Each end of a rover's steering actuator needs a joint that lets it swing in plan and tilt a little. The actuator's eye is 19 mm in diameter and 19 mm wide, and its axis lies 26 mm above a flat aluminium seat. Its gear case begins 15 mm from that axis and hangs to 9 mm above the seat. Both pivots are 1/4 in shoulder screws with 9.5 mm of 10-32 thread. The upright one stands in the seat below the eye, with a 6.35 mm shoulder and a head 9.5 mm wide and 4.8 mm high; the level one has a 25.4 mm shoulder. A wheel that meets a rock sends 1,750 N along the actuator, either way. Eight are wanted for the year's one rover, outdoors in dust.

Two crossed pins in one small block do this, milled from 6061-T6: first the side view and pin holes, then the gap.

The gap is 19.4 mm for the 19 mm eye. One ear is 6 mm thick with a plain 6.4 mm hole, so gap and ear together equal the 25.4 mm shoulder. The other is 9.5 mm thick and takes the whole thread, which saves a nut.

The foot is 28 mm long and stays 1 mm clear of the gear case. Its length matters, because the push acts 26 mm up and tips the block about an edge 14 mm from the upright screw: 1,750 × 26 / 14 = 3.3 kN of pull. The 6.2 mm base spans the gap under that pull with about 115 MPa, less than half the alloy's yield. It also leaves 0.15 mm of play under the screw's head, so the clevis turns freely.

The model, in build123d:

```python
"""Clevis. Swivels about z; its cross pin runs along y."""

from collections import namedtuple
from math import radians, sin, tan
from build123d import *

Thread = namedtuple("Thread", "name label d pitch core clear head_d head_h key bore")
MEDIUM = Thread("Medium", "10-32", 4.83, 0.794, 4.05, 5.3, 7.9, 4.83, 3.97, 8.5)
PIVOT_HOLE = 6.4
PIVOT_THREAD = 9.5
CLEVIS_L = 28
CLEVIS_GAP = 19.4
CLEVIS_EAR = 6
CLEVIS_BASE = 6.2
CLEVIS_PIN_Z = 26
Y = Vector(0, 1, 0)
Z = Vector(0, 0, 1)
CUT = Mode.SUBTRACT


def toward(at, axis):
    """The place at a point whose z runs along an axis."""
    return Plane(origin=at, z_dir=axis).location


def both(half):
    return -half, half


def block(x, y, z, radius=0, mode=Mode.ADD):
    """A block between limits in x, y and z, its upright edges rounded."""
    extrude(Plane.XY.offset(min(z)) * outline([(x[i], y[j], radius) for i, j in ((0, 0), (1, 0), (1, 1), (0, 1))]), abs(z[1] - z[0]), dir=Z, mode=mode)


def rod(d, at, along, length, mode=Mode.ADD):
    with Locations(toward(at, along)):
        Cylinder(d / 2, length, align=(Align.CENTER, Align.CENTER, Align.MIN), mode=mode)


def hole(d, at, along, depth):
    rod(d, at, along, depth, CUT)


def outline(corners):
    """A sketch through corners (x, y) or (x, y, radius)."""
    points, arcs = [Vector(*c[:2]) for c in corners], []
    for k, corner in enumerate(corners):
        p = points[k]
        if len(corner) > 2 and corner[2]:
            a, b = (points[k - 1] - p).normalized(), (points[(k + 1) % len(points)] - p).normalized()
            half = radians(a.get_angle(b)) / 2
            run = corner[2] / tan(half)
            arcs.append((p + a * run, p + (a + b).normalized() * (corner[2] / sin(half) - corner[2]), p + b * run))
        else:
            arcs.append((p,))
    with BuildSketch() as sketch:
        with BuildLine():
            for arc, following in zip(arcs, arcs[1:] + arcs[:1]):
                if len(arc) == 3:
                    ThreePointArc(*arc)
                if (arc[-1] - following[0]).length > 1e-5:
                    Line(arc[-1], following[0])
        make_face()
    return sketch.sketch


def pad(plane, sketch, thickness, mode=Mode.ADD):
    """Extrudes a sketch, or a list of corners, from a plane."""
    extrude(plane * (outline(sketch) if isinstance(sketch, list) else sketch), thickness, dir=plane.z_dir, mode=mode)


with BuildPart() as clevis:
    half, a, top = CLEVIS_GAP / 2 + CLEVIS_EAR, CLEVIS_L / 2, CLEVIS_PIN_Z + 8
    pad(Plane.XZ.offset(-half), [(-a, 0), (a, 0), (a, CLEVIS_BASE + 2), (7, top, 7), (-7, top, 7), (-a, CLEVIS_BASE + 2)], CLEVIS_EAR + CLEVIS_GAP + PIVOT_THREAD)
    block(both(CLEVIS_L), both(CLEVIS_GAP / 2), (CLEVIS_BASE, top), mode=CUT)
    hole(PIVOT_HOLE, (0, 0, 0), Z, CLEVIS_BASE)
    hole(PIVOT_HOLE, (0, half, CLEVIS_PIN_Z), -Y, CLEVIS_EAR)
    hole(MEDIUM.d, (0, -CLEVIS_GAP / 2, CLEVIS_PIN_Z), -Y, PIVOT_THREAD)

result = clevis.part
```
